- Job: the body of a 7 kW servo motor. It holds the stator, joins both end pieces and sheds over 211 W to air blown along its outside.
- Datum: rear end z = 0, forward positive, y up from the axis.
- Stator: steel, 112.2 ±0.055 mm across, at z = 31 to 191, entered from the rear. It must hold 54 Nm with this part at 100 °C. A 4 mm pin at the top, z = 55.5, sets its angle.
- End pieces: at z = 0 a 113 mm spigot, at z = 222 one of 110, both 7 long. Each has four M6 at (±31, ±54) and a 4 mm dowel at (18, -58).
- Connector box: stands at y = 65, M3 on a 31.8 mm square about z = 30. Three leads rise into it from z = 12.5. Earth screw M4 at z = 48.
- M8 heads at (±51.3, ±51.3) need access behind the front end.
- Shroud round the rear: 137 mm square inside.
- 3,000 a year.

The section is the same from end to end, so I extrude it in 6063-T6, saw it to 222 mm and machine only end faces, bores and holes.

- **Grip:** the seat is 112 mm, JS7. The loosest pair keeps 0.1275 mm cold, and 80 K of heating takes 0.10 mm, so the stator stays tight. The rear opens to 113 mm to let the stack in; the front narrows to 110 mm and gives it a shoulder at z = 191.
- **Cooling:** each side has eleven grooves 4 mm wide at a pitch of 7. They deepen from 3.5 mm in the middle to 11 mm at the edges, following a 123 mm circle, so about 5 mm of wall or more stays over the stator there.
- **Corners:** they drop to that same circle, which clears the M8 heads and passes air.
- **Top:** the face is flat between two pairs of grooves. A 22 x 24 mm window passes the leads. The M3 and M4 holes stop short of the bore, so no screw reaches the winding.

CAD program (build123d, mm):

```python
"""Housing. z = 0 is the rear end, +y the top."""

from math import cos, radians, sin, sqrt, tan
from build123d import *

FRAME = 130
FACE_W = 79
CORNER_D = 123
HOUSING_X, HOUSING_L = -12, 222
FIN_PITCH, FIN_GAP, FIN_GROOVES, FIN_DEPTH = 7, 4, 11, 11
TOP_GROOVES, TOP_GAP, TOP_DEPTH = (29.5, 35.25), 3.5, 3.5
FLUTES, FLUTE_STEP, FLUTE_D = 5, 2.2, 1.2
FRONT_BORE = 110
STATOR_D = 112
REAR_BORE = 113
FRAME_BOLTS = [(sx * 31, sy * 54) for sx in (1, -1) for sy in (1, -1)]
BOLT_THREAD, BOLT_DRILL = 17, 20
DOWEL_AT = (18, -58)
DOWEL_D = 4
DOWEL_DEPTH = 6
WINDOW_X, WINDOW_L, WINDOW_W, WINDOW_R = -214, 22, 24, 4.5
PEDESTAL_THREAD, PEDESTAL_DRILL = 8.2, 9.1
STATOR_PIN_X = -178.5
STATOR_PIN_D = 4
EARTH_X, EARTH_THREAD, EARTH_DRILL = -186, 6.3, 7.4
REAR_X = HOUSING_X - HOUSING_L
STACK_X, SHEET, SHEETS = -43, 0.5, 320
STACK_L = SHEET * SHEETS
POWER_PLUG = (41.3, 3, 31.8, 34.9, 17, 31.5, 7, 3.6)  # MIL-DTL-5015 size 22, thread 1 3/8-18
POWER_X = -204


def polar(radius, angle):
    return radius * cos(radians(angle)), radius * sin(radians(angle))


def circle_of(diameter, angles=(45, 135, 225, 315)):
    return [polar(diameter / 2, a) for a in angles]


def square_of(pitch):
    return [(sx * pitch / 2, sy * pitch / 2) for sx, sy in ((1, 1), (-1, 1), (-1, -1), (1, -1))]


def lean(depth, angle):
    return depth * tan(radians(angle))


def half_section(points):
    """The section of a round piece, from (radius, z) corners; a third number rounds that corner."""
    with BuildSketch(Plane.XZ) as section:
        with BuildLine():
            Polyline(*[p[:2] for p in points], close=True)
        make_face()
        for corner in (p for p in points if len(p) > 2):
            fillet(section.vertices().sort_by_distance(corner[:2])[0], corner[2])
    return section.sketch


def frame_outline(z=0):
    with BuildSketch(Plane.XY.offset(z)) as outline:
        RectangleRounded(FRAME, FACE_W, 1)
        RectangleRounded(FACE_W, FRAME, 1)
        Circle(CORNER_D / 2)
    return outline.sketch


def housing_profile():
    with BuildSketch() as profile:
        add(frame_outline())
        for k in range(FIN_GROOVES):
            y = (k - FIN_GROOVES // 2) * FIN_PITCH
            depth = min(FIN_DEPTH, FRAME / 2 - sqrt((CORNER_D / 2) ** 2 - y ** 2))
            with Locations((FRAME / 2, y), (-FRAME / 2, y)):
                RectangleRounded(2 * depth, FIN_GAP, 1, mode=Mode.SUBTRACT)
        with Locations(*[(sx * x, sy * FRAME / 2) for x in TOP_GROOVES for sx in (1, -1) for sy in (1, -1)]):
            RectangleRounded(TOP_GAP, 2 * TOP_DEPTH, 1, mode=Mode.SUBTRACT)
        with Locations(*circle_of(CORNER_D, [45 + 90 * q + (k - FLUTES // 2) * FLUTE_STEP for q in range(4) for k in range(FLUTES)])):
            Circle(FLUTE_D / 2, mode=Mode.SUBTRACT)
    return profile.sketch


STATOR_STOP = STACK_X - REAR_X
HOUSING_BORE = [(REAR_BORE / 2 + 0.6, 0), (REAR_BORE / 2, 1.5), (REAR_BORE / 2, STATOR_STOP - STACK_L - 3), (STATOR_D / 2, STATOR_STOP - STACK_L - 1),
                (STATOR_D / 2, STATOR_STOP), (FRONT_BORE / 2, STATOR_STOP), (FRONT_BORE / 2, HOUSING_L - 1.5), (FRONT_BORE / 2 + 0.6, HOUSING_L)]
PEDESTAL_SCREWS = [(y, POWER_X - REAR_X + x) for x, y in square_of(POWER_PLUG[2])]


def drilled(diameter, depth, thread=None, thread_depth=0):
    """A blind hole below z = 0, with the drill's point and, if tapped, the thread at its full size."""
    mouth = [(thread / 2, 0), (thread / 2, -thread_depth), (diameter / 2, -thread_depth)] if thread else [(diameter / 2, 0)]
    with BuildPart() as hole:
        revolve(half_section([(0, 0), *mouth, (diameter / 2, -depth), (0, -depth - lean(diameter / 2, 20))]), Axis.Z)
    return hole.part


bolt_hole, dowel_hole = drilled(5, BOLT_DRILL, 6, BOLT_THREAD), drilled(DOWEL_D, DOWEL_DEPTH)
earth_hole, pedestal_hole = drilled(3.3, EARTH_DRILL, 4, EARTH_THREAD), drilled(2.5, PEDESTAL_DRILL, 3, PEDESTAL_THREAD)
top = Plane.ZX.offset(FRAME / 2)
with BuildPart() as housing:
    extrude(housing_profile(), HOUSING_L)
    revolve(half_section([(0, 0), *HOUSING_BORE, (0, HOUSING_L)]), Axis.Z, mode=Mode.SUBTRACT)
    for z, turn in ((0, 180), (HOUSING_L, 0)):
        with Locations(*[Location((x, y, z), (turn, 0, 0)) for x, y in FRAME_BOLTS]):
            add(bolt_hole, mode=Mode.SUBTRACT)
        with Locations(Location((*DOWEL_AT, z), (turn, 0, 0))):
            add(dowel_hole, mode=Mode.SUBTRACT)
    with BuildSketch(top):
        with Locations((WINDOW_X - REAR_X, 0)):
            RectangleRounded(WINDOW_L, WINDOW_W, WINDOW_R)
        with Locations((STATOR_PIN_X - REAR_X, 0)):
            Circle(STATOR_PIN_D / 2)
    extrude(amount=-15, mode=Mode.SUBTRACT)
    with Locations(*[top.location * Pos(z, x) for x, z in PEDESTAL_SCREWS]):
        add(pedestal_hole, mode=Mode.SUBTRACT)
    with Locations(top.location * Pos(EARTH_X - REAR_X, 0)):
        add(earth_hole, mode=Mode.SUBTRACT)

result = housing.part
```
